At one end of its tilt, a robot's wrist drum comes down onto the neck behind it, and this part keeps metal from touching metal. It sits on a flat, unmachined boss of 50 × 40 mm, the long side along the neck, centred 152 mm behind the tilting axis and 53 mm above the neck's centreline. The drum is 184 mm across. Its rim comes to about 3 mm above the middle of the boss at 125° of tilt, the limit of travel. Contact is a slow touch during setting up, among oil, coolant and chips. One fits each robot, 1,000 a year.

The gap at the limit is about 3 mm, so a pad of that thickness is just touched there and squeezed by anything further. I cut it from NBR strip, which stands oil and coolant, and bond it to the boss; screws would put metal back where the drum lands.

It measures 44 × 34 mm. That leaves 3 mm of boss all round, so the edges are supported and don't overhang where chips could lift them. Corners of 4 mm are harder to peel than sharp ones. Three millimetres of rubber softens a touch, but it can't stop a wrist at full speed.

The part in build123d (millimetres):

```python
"""Wrist buffer. The origin is the middle of the bonded face, on the boss; x runs along the neck and z up from the boss."""

import functools
import math
from collections import namedtuple
from build123d import *

def on_z(x=0, y=0, z=0, way=1):
    return Plane((x, y, z), x_dir=(1, 0, 0), z_dir=(0, 0, way))


def within(*places):
    """The last plane or location, seen from the frame that holds the first."""
    return Plane(functools.reduce(lambda a, b: a * b, [p.location if isinstance(p, Plane) else p for p in places]))


def polar(r, angle, x=0, y=0):
    return x + r * math.cos(math.radians(angle)), y + r * math.sin(math.radians(angle))


def rect(x0, x1, y0, y1, corner=0):
    """Corners of an outline are (x, y), (x, y, radius) or (x, y, -chamfer)."""
    return [(x0, y0, corner), (x1, y0, corner), (x1, y1, corner), (x0, y1, corner)]


def centred(w, h, corner=0, x=0, y=0):
    return rect(x - w / 2, x + w / 2, y - h / 2, y + h / 2, corner)


Flat = namedtuple("Flat", "floor w h height")  # a rectangular face, cut down to its floor
Spigot = namedtuple("Spigot", "floor d height outside")  # the face round a spigot, and its flank
Groove = namedtuple("Groove", "floor d width height")  # for an O-ring in a face; d is its inner wall
Back = namedtuple("Back", "floor d height cutter span", defaults=(360,))  # a flange's screw face, from d outward and over span degrees; floor looks toward the flange
FLAT_CORNER = 10


def chamfered(corners):
    """The corners as (x, y, radius), counter-clockwise, each chamfer as its two ends."""
    out = []
    for k, (x, y, *size) in enumerate(corners):
        if size and size[0] < 0:
            for other in (corners[k - 1], corners[(k + 1) % len(corners)]):
                share = -size[0] / math.dist((x, y), other[:2])
                out.append((x + (other[0] - x) * share, y + (other[1] - y) * share, 0))
        else:
            out.append((x, y, size[0] if size else 0))
    return out if sum(a[0] * b[1] - a[1] * b[0] for a, b in zip(out, out[1:] + out[:1])) > 0 else out[::-1]


def outline(corners):
    """The sketch of a list of corners, or of a diameter."""
    with BuildSketch() as sketch:
        if isinstance(corners, list):
            corners = chamfered(corners)
            Polygon(*[c[:2] for c in corners], align=None)
            for x, y, radius in corners:
                if radius:
                    fillet(sketch.vertices().sort_by_distance((x, y, 0))[0], radius)
        else:
            Circle(corners / 2)
    return sketch.face()


def pad(plane, corners, start, end, edge=0, mode=Mode.ADD):
    """An outline extruded from start to end along the plane's normal, with both rims rounded by edge."""
    solid = extrude(plane.offset(start) * outline(corners), end - start, dir=plane.z_dir, mode=Mode.PRIVATE).solid()
    if edge:
        solid = solid.fillet(edge, [e for e in solid.edges() if abs((e @ 0.4 - e @ 0.6).dot(plane.z_dir)) < 1e-6])
    add(solid, mode=mode)


def pocket(plane, corners, start, end, edge=0):
    pad(plane, corners, start, end, edge, Mode.SUBTRACT)


def turned(profile, plane=Plane.XY, mode=Mode.ADD):
    """A profile of (radius, height) revolved about the plane's normal."""
    revolve(within(plane, Plane.XZ) * outline(profile), Axis(plane.origin, plane.z_dir), mode=mode)


def drill(holes):
    for tools in ([Solid.make_cylinder(h.d / 2, h.depth, Plane(h.at, z_dir=h.way)) for h in holes if h.kind != "flat" and h.depth > h.thread],
                  [Solid.make_cylinder(h.d / 2, h.depth, Plane(h.at, z_dir=h.way)) for h in holes if h.kind == "flat"],
                  [Solid.make_cylinder(h.tap / 2, h.thread, Plane(h.at, z_dir=h.way)) for h in holes if h.tap]):
        if tools:
            add(tools, mode=Mode.SUBTRACT)


def machine(cuts):
    for cut in cuts:
        if isinstance(cut, Flat):
            pocket(cut.floor, centred(cut.w, cut.h, FLAT_CORNER), 0, cut.height)
        elif isinstance(cut, Back):
            section = within(cut.floor, Rot(0, 0, -cut.span / 2), Plane.XZ) * outline(rect(cut.d / 2, cut.d / 2 + cut.cutter - 2, -cut.height, 0))
            revolve(section, Axis(cut.floor.origin, cut.floor.z_dir), cut.span, mode=Mode.SUBTRACT)
            for way in (1, -1) * (cut.span < 360):
                pocket(within(cut.floor, Pos(*polar((cut.d + cut.cutter) / 2, way * cut.span / 2))), cut.cutter, -cut.height, 0)
        elif isinstance(cut, Spigot):
            turned(rect(cut.d / 2, cut.outside / 2, 0, cut.height), cut.floor, Mode.SUBTRACT)
        elif isinstance(cut, Groove):
            turned(rect(cut.d / 2, cut.d / 2 + cut.width, 0, cut.height), cut.floor, Mode.SUBTRACT)
        else:
            r = cut.d / 2
            mouth = [(r, cut.height - cut.lead), (r + cut.lead, cut.height)] if cut.lead else [(r, cut.height)]
            turned([(0, 0), (r, 0), *mouth, (0, cut.height)], cut.floor, Mode.SUBTRACT)


Plate = namedtuple("Plate", "plane t corners holes windows cuts", defaults=((), (), ()))  # windows: (the face they are cut from, their outline)
WRIST_BUFFER_SIZE = (44, 34, 3)
WRIST_BUFFER_PLATE = Plate(on_z(), WRIST_BUFFER_SIZE[2], centred(*WRIST_BUFFER_SIZE[:2], 4))
flat = WRIST_BUFFER_PLATE

with BuildPart() as piece:
    pad(flat.plane, flat.corners, 0, flat.t)
    for plane, corners in flat.windows:
        pocket(plane, corners, -flat.t, 0)
    machine(flat.cuts)
    drill(flat.holes)

result = piece.part
```
